Please design the first gear of a robot vacuum's drive. It sits on the motor's 2 mm shaft, which has a knurled end, and turns a crown gear at right angles with a reduction of 3.6. Datum: the point where the two axes cross. The motor's face is 15.5 mm away; its boss stands 1.6 mm out of that and the shaft 9 mm. The crown gear is PA6, with 36 teeth of module 0.6, a 20 degree pressure angle and a profile shift of -0.35; its teeth lie between radii of 8.15 and 10.9 mm. The housing leaves a radius of 4.7 mm round the shaft. The motor runs at about 10,000 rpm in use and 13,000 free. Torque is 0.5 N mm in use and 2.3 N mm when stalled. It should be quiet in a living room and run for years on its first grease. One per robot makes 200,000 a year.

A reduction of 3.6 from 36 teeth leaves ten on the pinion. So few would be badly undercut, so they take the matching shift of +0.35, which thickens their roots. Even stalled, the tooth force at the middle of the teeth is only 2.3 / 2.6 = 0.9 N, so plastic is strong enough. Acetal runs well against PA6, and moulding forms bevel teeth at no extra cost.

The teeth taper toward the crossing point and are 7.5 mm across at their widest, well inside the housing. Behind them a plain collar, 5 mm across, lengthens the grip on the shaft to about 5 mm. It ends 13.4 mm from the crossing, 0.5 mm short of the motor's boss, so it can't rub.

The bore is 0.03 mm under the shaft and has a lead-in at the motor's side. It runs right through, since the shaft ends beyond the teeth.

The part in CadQuery (millimetres):

```python
"""Motor pinion."""

import math
import cadquery as cq

FINE_DRAFT = 0.6
PRESS = 0.03
PRESSURE, BACKLASH = math.radians(20), 0.14
CROWN_TEETH, CROWN_M, CROWN_SHIFT = (10, 36), 0.6, 0.35
PINION_BACK = 11.2
MOTOR_SHAFT = 2


def lean(height, angle):
    return abs(height) * math.tan(math.radians(angle))


def turn(profile):
    """Revolves a profile of (radius, height) about the upright."""
    return cq.Workplane("XZ").polyline(profile).close().revolve(360, (0, 0), (0, 1))


def peg(d, z0, z1, draft=FINE_DRAFT):
    """A round peg of diameter d at z0 that narrows toward z1."""
    return turn([(0, z0), (d / 2, z0), (d / 2 - lean(z1 - z0, draft), z1), (0, z1)])


def hole(d, z0, z1, lead):
    """The cutter of a hole from its mouth at z0 to z1, with a lead-in."""
    return turn([(0, z0), (d / 2 + lead, z0), (d / 2, z0 + math.copysign(lead, z1 - z0)), (d / 2, z1), (0, z1)])


def half_tooth(module, teeth, shift, radius):
    """Half the angle that an involute tooth spans at a radius."""
    pitch = module * teeth / 2
    roll = math.acos(min(pitch * math.cos(PRESSURE) / radius, 1))
    thick = module * (math.pi / 2 + 2 * shift * math.tan(PRESSURE)) - BACKLASH / 2
    return thick / (2 * pitch) + math.tan(PRESSURE) - PRESSURE - math.tan(roll) + roll


def flanked(plane, radii, angle_at):
    """The outline between two flanks either side of +x; radii: foot, start, middle and end of a flank."""
    foot, start, middle, end = [(r * math.cos(angle_at(r)), r * math.sin(angle_at(r))) for r in radii]
    return (
        cq.Workplane(plane)
        .moveTo(*foot)
        .lineTo(*start)
        .threePointArc(middle, end)
        .threePointArc((radii[3], 0), (end[0], -end[1]))
        .threePointArc((middle[0], -middle[1]), (start[0], -start[1]))
        .lineTo(foot[0], -foot[1])
        .threePointArc((radii[0], 0), foot)
        .close()
        .val()
    )


def bevel_teeth(module, teeth, mate, shift, toe, heel, back):
    """A bevel gear below its apex: a blank from radius toe to heel and down to back, with the tooth spaces cut."""
    cone = math.atan2(teeth, mate)
    slant, virtual = module * math.hypot(teeth, mate) / 2, teeth / math.cos(cone)
    pitch = module * virtual / 2
    face_cone = cone + math.atan(module * (1 + shift) / slant)
    toe_z, heel_z = (-r / math.tan(face_cone) for r in (toe, heel))
    gear = turn([(0, toe_z), (toe, toe_z), (heel, heel_z), (heel, -back), (0, -back)])
    root, beyond = pitch + module * (shift - 1.25), pitch + module * (shift + 1.1)
    start = max(root, pitch * math.cos(PRESSURE))
    sections = []
    for size in (0.5, 1.4):  # a space shrinks toward the apex
        back_cone = cq.Plane(
            origin=(0, 0, -size * slant / math.cos(cone)),
            xDir=(math.cos(cone), 0, math.sin(cone)),
            normal=(-math.sin(cone), 0, math.cos(cone)),
        )
        radii = [size * r for r in (root, start, (2 * start + beyond) / 3, beyond)]
        sections.append(
            flanked(back_cone, radii, lambda r: math.pi / virtual - half_tooth(module, virtual, shift, r / size))
        )
    cutter = cq.Workplane(obj=cq.Solid.makeLoft(sections, True))
    for k in range(teeth):
        gear = gear.cut(cutter.rotate((0, 0, 0), (0, 0, 1), 360 * k / teeth))
    return gear


result = (
    bevel_teeth(CROWN_M, *CROWN_TEETH, CROWN_SHIFT, toe=2.9, heel=3.75, back=PINION_BACK)
    .union(peg(5, -PINION_BACK, -13.4))
    .cut(hole(MOTOR_SHAFT - PRESS, -13.4, -7, lead=0.3))
)
```
